This is the rocking arm on one side of a delivery robot. It carries a drive wheel at its tail and a castor under its nose. y runs rearward from the robot's front, z up from the floor, x outward from the arm's middle.

- Pivot at y 212, z 180, ±5°, on two bronze bushes: 19.05 outside, 12.7 long including a 25.4 × 3.175 flange. Cheeks 35.2 apart enclose them; end play 0.2 to 0.7.
- Axle: 17 mm, at y 288, z 70, with a flat on top at z 76.5. A cap 50 long presses it up.
- Castor foot: top at z 104.76, centred on y 98.
- Cap and foot each have four M6 screws, at x ±8.5 and ±15.5 along y.
- Rubber stops, 20 across, tops at y 160, z 112.8 and y 335, z 55. Meet them flat.
- A release screw's tip waits at y 160, z 166.
- Wheel 250 N at x 43, castor 205 N at x −60; triple for bumps.
- The base plate, z 100 to 104.8, is open only at y 55 to 144 and 216 to 366.
- 300 a year.

The arm must join three heights in one plane, so I cut it from 31.75 mm 6061-T6 plate by plasma and mill only what mates. A casting would need a pattern and the same milling.

The plate takes two rows of M6 threads 17 apart, with 4.4 of wall outside them. Its rolled faces are too rough a gauge for the end play. I spot-face both sides of the bore to 28.4, and 35.2 − 28.4 − 2 × 3.175 leaves 0.45.

A slot 17.1 wide and 14.5 deep takes the axle, and its roof bears on the flat, so the axle can't turn. The underside has two pads sloped 5°, which land flat on the stops. The back lies at z 160: with the nose fully up it still clears the release screw by about 1.3.

Tripled, the wheel's moment about the pivot is 750 N × 76 = 57 N m. Over some 6,800 mm³ at the bore that is under 10 MPa. The castor's twist, 615 N × 60 = 37 N m, adds about 4 MPa of shear.

The model, in build123d:

```python
"""Carrier. The rocker: castor foot under its nose, axle in a slot under its leg."""

from math import cos, radians, sin
from build123d import *

FRONT = (0, -1, 0)
CUT, FLIP = Mode.SUBTRACT, Rot(180, 0, 0)
HEAVY = 3.04
PLATE = 4.76
PITCH = {3: 0.5, 4: 0.7, 5: 0.8, 6: 1, 8: 1.25}
LEAD_IN = 0.5
AXLE_Y = 288
WHEEL_R = 70
AXLE_FLAT = 6.5
CASTOR_YS = (98, 472)
PLATE_Z = 100
PLATE_TOP = PLATE_Z + PLATE
TRAY_Z = 44
TRAY_FLOOR = TRAY_Z + HEAVY
ROCK = 5
ROCKER_Y = 212
ROCKER_Z = 180
CARRIER_W = 31.75
CARRIER_Z = 62
CARRIER_NOSE, CARRIER_BACK, CARRIER_CROWN, CARRIER_TAIL, CARRIER_R = (68, 132), 160, 18, (358, 85), 8
SLOT_W, SLOT_DEPTH, CAP_L, CASTOR_SEAT_L = 17.1, WHEEL_R + AXLE_FLAT - CARRIER_Z, 50, 60
CLAMP_THREAD = 16
CLAMP_HOLES = [(x, y) for x in (-8.5, 8.5) for y in (-15.5, 15.5)]
BUSH_D = 19.05
BUSH_SPAN = 28.4
BUSH_SPOT_D = 28
JACK_Y = 160
BUFFER_H = 8
BUFFERS = {ROCK: (JACK_Y, PLATE_TOP), -ROCK: (335, TRAY_FLOOR)}


def seats(points, way):
    return [Plane(origin=p, z_dir=way).location for p in points]


def block(xs, ys, zs, mode=Mode.ADD):
    with Locations((sum(xs) / 2, sum(ys) / 2, sum(zs) / 2)):
        Box(abs(xs[1] - xs[0]), abs(ys[1] - ys[0]), abs(zs[1] - zs[0]), mode=mode)


def both(half):
    return -half, half


def bore(places, d, depth, mode=CUT):
    """A round hole (or peg) that runs down the z axis of each place."""
    with Locations(*places):
        Cylinder(d / 2, depth, align=(Align.CENTER, Align.CENTER, Align.MAX), mode=mode)


def round_off(sketch, points, radius):
    fillet([sketch.vertices().sort_by_distance((*p, 0))[0] for p in points], radius)


def blind_thread(places, d, depth):
    """A tapped hole, with the tap drill three pitches deeper."""
    bore(places, d, depth)
    bore(places, d - PITCH[d], depth + 3 * PITCH[d])


def buffer_pad(angle, *ys):
    """Points of the carrier's underside, which lies flat on its buffer at that angle."""
    drop = ROCKER_Z - BUFFERS[angle][1] - BUFFER_H
    return [(y, ROCKER_Z - (drop + (y - ROCKER_Y) * sin(radians(angle))) / cos(radians(angle))) for y in ys]


def carrier_outline(stock=0):
    """Drawn flat: x as the robot's y, y as its z. stock: what is left for the mill on the seats of castor foot and axle."""
    (nose, nose_top), (tail, tail_top), crown = CARRIER_NOSE, CARRIER_TAIL, ROCKER_Z + CARRIER_CROWN
    heel, front, rear = nose + CASTOR_SEAT_L, AXLE_Y - CAP_L / 2, AXLE_Y + CAP_L / 2
    (chin, throat), tail_pad = buffer_pad(ROCK, heel, JACK_Y + 8), buffer_pad(-ROCK, rear, tail)
    arch_line = [throat, (ROCKER_Y - 2, CARRIER_BACK - 2), (front, tail_top)]
    back = [(tail, tail_top), (rear + 8, tail_top + 5), (ROCKER_Y + 11, crown), (ROCKER_Y - 16, crown), (JACK_Y + 16, CARRIER_BACK), (JACK_Y - 22, CARRIER_BACK), (nose, nose_top)]
    with BuildSketch() as outline:
        Polygon((nose, PLATE_TOP - stock), (heel, PLATE_TOP - stock), chin, *arch_line, (front, CARRIER_Z - stock), (rear, CARRIER_Z - stock), *tail_pad, *back, align=None)
        round_off(outline, arch_line + back, CARRIER_R)
    return outline.sketch


with BuildPart() as carrier:
    extrude(carrier_outline(), amount=CARRIER_W / 2, both=True)
    block([AXLE_Y + y for y in both(SLOT_W / 2)], (0, CARRIER_Z + SLOT_DEPTH), both(CARRIER_W), CUT)
    flanks = [Pos(ROCKER_Y, ROCKER_Z) * face * Pos(0, 0, CARRIER_W / 2) for face in (Pos(), FLIP)]
    bore(flanks, BUSH_SPOT_D, (CARRIER_W - BUSH_SPAN) / 2)
    bore(flanks[:1], BUSH_D, CARRIER_W)
    chamfer(carrier.edges().filter_by(GeomType.CIRCLE).filter_by(lambda e: e.is_closed).group_by(SortBy.RADIUS)[0], LEAD_IN)
    blind_thread(seats([(middle + y, z, x) for middle, z in ((CASTOR_YS[0], PLATE_TOP), (AXLE_Y, CARRIER_Z)) for x, y in CLAMP_HOLES], FRONT), 6, CLAMP_THREAD)

result = carrier.part
```
